This is the frame and guideway of a ball screw actuator, 150 mm long; 4,000 a year. Heights are from its mounting face, widths from its centre plane.

- Carriage: runs between the walls on four rows of 3 mm balls, centred at ±19.3 mm, heights 13 and 19, bearing at 45° over 28.5 mm of length. Its underside is at 9 mm, with two screw heads down to 8.75 mm; its end caps are 39 mm wide. Its rubber seals bear on the walls and raceways; their lower edge is at 8.1 mm.
- Wires of 0.5 mm lie outside the rows, centred at ±21.2 mm.
- Table wings pass over at 32 mm.
- Machine: M5 screws at ±15 mm, 25 and 125 mm along.
- Housing on each end: M4 at ±25 mm, heights 12 and 26.5; 3 mm dowels at ±26 mm, height 19, entering 4 mm.
- Sensor bar, both sides: M2.5 at height 14, 25 and 125 mm along.

Static load is 10,000 N down. Expect dust.

Raceways and frame in one piece need a steel that hardens locally, so I mill a C45 U-section, induction harden the raceways and grind them.

The channel is 39.8 mm wide, 0.4 mm clear of the caps on each side. Its floor is 8 mm thick, 0.1 mm under the seals and 0.75 mm under the lowest screw heads; M5 heads sink 5.4 mm into it and leave 2.6 mm, to be tested.

Half the load on each side, turned by the 45° contact, pushes a wall outward with 5,000 N. At 11 mm above the floor, a 9.9 mm wall sees 5,000 × 11 / (28.5 × 9.9² / 6) = 118 MPa. The top, at 30.5 mm, passes 1.5 mm under the table.

Raceways have a 1.56 mm radius and lead-ins for sliding the carriage on. A 1 mm slot in each gives the wire room. The dowel holes are ground to 3.02 mm after hardening, true to the raceways.

CAD program (build123d, mm):

```python
"""Rail."""

import math
from build123d import *

METRIC = {2: (0.4, 1.6, 2.4), 2.5: (0.45, 2.05, 2.9), 3: (0.5, 2.5, 3.4), 4: (0.7, 3.3, 4.5), 5: (0.8, 4.2, 5.5)}
TAP_RUNOUT = 3  # pitches of drilled hole under a blind thread
LEAD_IN, THREAD_SINK = 0.3, 0.2
AXIS_Z = 22
RAIL_L, RAIL_W, RAIL_H = 150, 60, 30.5
BODY_W = 59.6  # rail above its reference band, and both housings
BAND_H = 8
FLOOR_T, CHANNEL_W, FLOOR_R = 8, 39.8, 1
FOOT_CHAMFER, OUTER_CHAMFER, INNER_CHAMFER, END_CHAMFER = 1, 1.5, 3, 0.5
HOLE_XS = (25, 125)
BASE_M, BASE_HOLE_Y, BASE_CBORE_D, BASE_CBORE_H = 5, 15, 9.5, 5.4  # for ISO 4762 M5
SENSOR_Z, SENSOR_DEPTH = 14, 3.5
SENSOR_M = 2.5
JOINT_HOLES = [(y, z) for z in (12, 26.5) for y in (25, -25)]
JOINT_M = 4
JOINT_DEPTH = 8
DOWEL_Y = 26
DOWEL_Z = 19
DOWEL_DRILL = 2.8
REAM_RUNOUT = 0.5
DOWEL_SLIP_D, DOWEL_SLIP_DEPTH = 3.02, 4.5  # ground in the rail after hardening, true to its raceways
GUIDE_BALL = 3
ROW_Y, ROW_ZS = 19.3, (-3, -9)
RACE_R = 0.52 * GUIDE_BALL
RACE_SHIFT = (RACE_R - GUIDE_BALL / 2) / math.sqrt(2)  # the balls bear at 45 degrees without play; graded balls add 4 to 12 microns of preload
ENTRY, ENTRY_L = 0.25, 1  # lead-in at both ends of every raceway
CROWN, CROWN_L = 0.02, 4  # the block's raceways ease off toward their ends by more than the balls yield at the rated load
RELIEF_W, RELIEF_Y = 1, 21.8  # the wire's room in the bottom of the rail's raceway
BELOW_ZERO = (Align.CENTER, Align.CENTER, Align.MAX)


def across(x, way=1):
    """The plane across the axis at x, with y and z as its axes; way = -1 faces toward -x."""
    return Plane((x, 0, 0), x_dir=(0, way, 0), z_dir=(way, 0, 0))


def both(y, z):
    return [(y, z), (-y, z)]


def chamfered_hole(d, depth, by=LEAD_IN):
    Hole(d / 2, depth)
    Cone(d / 2, d / 2 + by, by, align=BELOW_ZERO, mode=Mode.SUBTRACT)


def tapped_hole(size, depth):
    """A blind thread at the present locations, with its tap drill running on below."""
    pitch, drill, _ = METRIC[size]
    chamfered_hole(size, depth, THREAD_SINK)
    Hole(drill / 2, depth + TAP_RUNOUT * pitch)


def drill_point(d, depth):
    with Locations((0, 0, -depth)):
        Cone(0, d / 2, 0.3 * d, align=BELOW_ZERO, mode=Mode.SUBTRACT)


def dowel_hole(d, depth):
    """Sized to depth, in a hole that is drilled a little deeper."""
    chamfered_hole(d, depth)
    Hole(DOWEL_DRILL / 2, depth + REAM_RUNOUT)
    drill_point(DOWEL_DRILL, depth + REAM_RUNOUT)


def race_centres(way):
    """Centres of the four raceways, from the screw's axis: way = 1 in the block, -1 in the rail. Each side's contact lines meet outside the rows, for 220 N m of roll."""
    return [(side * (ROW_Y + way * RACE_SHIFT), z + way * up * RACE_SHIFT) for side in (1, -1) for z, up in zip(ROW_ZS, (-1, 1))]


def race_profile(start, end, crowned):
    """(x, radius) along a raceway, with its lead-ins."""
    half = [(0, ENTRY), (ENTRY_L, CROWN), (CROWN_L, 0)] if crowned else [(0, ENTRY), (ENTRY_L, 0)]
    return [(start + x, RACE_R + relief) for x, relief in half] + [(end - x, RACE_R + relief) for x, relief in half[::-1]]


def raceway(start, end, crowned):
    with BuildPart() as race:
        with BuildSketch(Plane.XZ):
            Polygon((start, 0), (end, 0), *race_profile(start, end, crowned)[::-1], align=None)
        revolve(axis=Axis.X)
    return race.part


race = raceway(0, RAIL_L, crowned=False)
with BuildPart() as rail:
    with BuildSketch(across(0)) as section:
        Polygon((0, 0), (RAIL_W / 2 - FOOT_CHAMFER, 0), (RAIL_W / 2, FOOT_CHAMFER), (RAIL_W / 2, BAND_H), (BODY_W / 2, BAND_H),
                (BODY_W / 2, RAIL_H - OUTER_CHAMFER), (BODY_W / 2 - OUTER_CHAMFER, RAIL_H), (CHANNEL_W / 2 + INNER_CHAMFER, RAIL_H),
                (CHANNEL_W / 2, RAIL_H - INNER_CHAMFER), (CHANNEL_W / 2, FLOOR_T), (0, FLOOR_T), align=None)
        fillet(section.vertices().sort_by_distance((CHANNEL_W / 2, FLOOR_T))[0], FLOOR_R)
        mirror(about=Plane.YZ)
        with Locations([(0, AXIS_Z + z) for z in ROW_ZS]):
            Rectangle(2 * RELIEF_Y, RELIEF_W, mode=Mode.SUBTRACT)
    extrude(amount=RAIL_L)
    with Locations([(0, y, AXIS_Z + z) for y, z in race_centres(-1)]):
        add(race, mode=Mode.SUBTRACT)
    # The outer corners are broken, and the walls lead the seals in
    for width, bottom in ((BODY_W, BAND_H), (CHANNEL_W, FLOOR_T + FLOOR_R)):
        with BuildSketch(Plane.XY.offset(bottom)):
            with Locations([(x, y) for x in (0, RAIL_L) for y in (width / 2, -width / 2)]):
                RegularPolygon(END_CHAMFER, 4)
        extrude(amount=RAIL_H, mode=Mode.SUBTRACT)
    with Locations([(x, y, FLOOR_T + FLOOR_R) for x in HOLE_XS for y in (BASE_HOLE_Y, -BASE_HOLE_Y)]):
        Hole(BASE_CBORE_D / 2, BASE_CBORE_H + FLOOR_R)
        Hole(METRIC[BASE_M][2] / 2, FLOOR_T + FLOOR_R)
    with Locations([Plane((x, side * BODY_W / 2, SENSOR_Z), z_dir=(0, side, 0)) for x in HOLE_XS for side in (1, -1)]):
        tapped_hole(SENSOR_M, SENSOR_DEPTH)
    with Locations(across(0, -1), across(RAIL_L)):
        with Locations(JOINT_HOLES):
            tapped_hole(JOINT_M, JOINT_DEPTH)
        with Locations(both(DOWEL_Y, DOWEL_Z)):
            dowel_hole(DOWEL_SLIP_D, DOWEL_SLIP_DEPTH)

result = rail.part
```
